An axial fan blows towards a bank of heating elements, and the air behind its hub needs spreading before it reaches them. Design the piece that does this. Positions are from the floor under the middle of the case front: the hub is 72 mm across, centred at y = 0, z = 262, and ends at x = 600; the elements begin at x = 419 and lie further forward. Below, a floor flange has its rear face at x = 535, from z = 103 to 137, with fixings on the centreline at z = 112 and 126. Above, the deck's underside is at z = 408, with one fixing at x = 524. The piece stands in room air at up to 30 °C, must not flutter, and should block little of the stream outside the hub's shadow. 600 a year.

An octagon 80 mm across flats sits on the fan's axis, 64 mm in front of the hub. It is only slightly wider than the hub, so most of it lies in the hub's shadow.

A 20 mm strip, cut in one piece with the octagon, holds it from floor to deck. Fixing both ends leaves no free end to swing in the stream, and the narrow strip blocks little air. The material is 0.91 mm galvanised steel, laser cut, with a single fold.

The fold makes a 20 mm flange under the deck with one 3.4 mm rivet hole. The lower end stays flat against the floor's flange. Its two holes are 3.8 mm, so small errors in the folded height do not strain the piece.

The part in OpenSCAD (millimetres):

```openscad
// Baffle.

$fn = 96;

THIN = 0.91;
RIVET_HOLE = 3.4;
RIVET_SLACK = 3.8;
BASE_Z = 100;
FLOOR_END = 535;
DECK_Z = 408;
BAFFLE = 80;
BAFFLE_STRIP = 20;
FAN_Z = 262;

BAFFLE_FLOOR = [for (z = [112, 126]) [0, z]];
BAFFLE_DECK = [[FLOOR_END - 11, 0]];

x = FLOOR_END + THIN;
eps = 0.01;

// Points of a quarter bend about the common centre of both skins.
function bend(r, angles) = [
    for (a = angles)
        [x - 2 * THIN + r * cos(a), DECK_Z - 2 * THIN + r * sin(a)]
];

// Side view: upright wall, bend and deck flange, as wide as the plate.
module sheet() {
    step = 360 / $fn;
    rotate([90, 0, 0])
        linear_extrude(BAFFLE + 2 * eps, center = true)
            polygon(concat(
                [[x, BASE_Z + 5]],
                bend(2 * THIN, [0 : step : 90]),
                [[x - 20, DECK_Z], [x - 20, DECK_Z - THIN]],
                bend(THIN, [90 : -step : 0]),
                [[FLOOR_END, BASE_Z + 5]]
            ));
}

module strip() {
    translate([-BAFFLE_STRIP / 2, BASE_Z])
        square([BAFFLE_STRIP, DECK_Z - BASE_Z + 1]);
}

// Regular octagon, BAFFLE across the flats.
module plate() {
    translate([0, FAN_Z])
        rotate(180 / 8)
            circle(d = BAFFLE / cos(180 / 8), $fn = 8);
}

// Front view, drawn in y and z.
module outline() {
    translate([x - 20 - eps, 0, 0])
        rotate([90, 0, 90])
            linear_extrude(20 + 2 * eps) {
                strip();
                plate();
            }
}

module deck_holes() {
    for (p = BAFFLE_DECK)
        translate([p[0], p[1], DECK_Z])
            cylinder(d = RIVET_HOLE, h = 8, center = true);
}

module floor_holes() {
    for (p = BAFFLE_FLOOR)
        translate([x, p[0], p[1]])
            rotate([0, 90, 0])
                cylinder(d = RIVET_SLACK, h = 8, center = true);
}

difference() {
    intersection() {
        sheet();
        outline();
    }
    deck_holes();
    floor_holes();
}
```
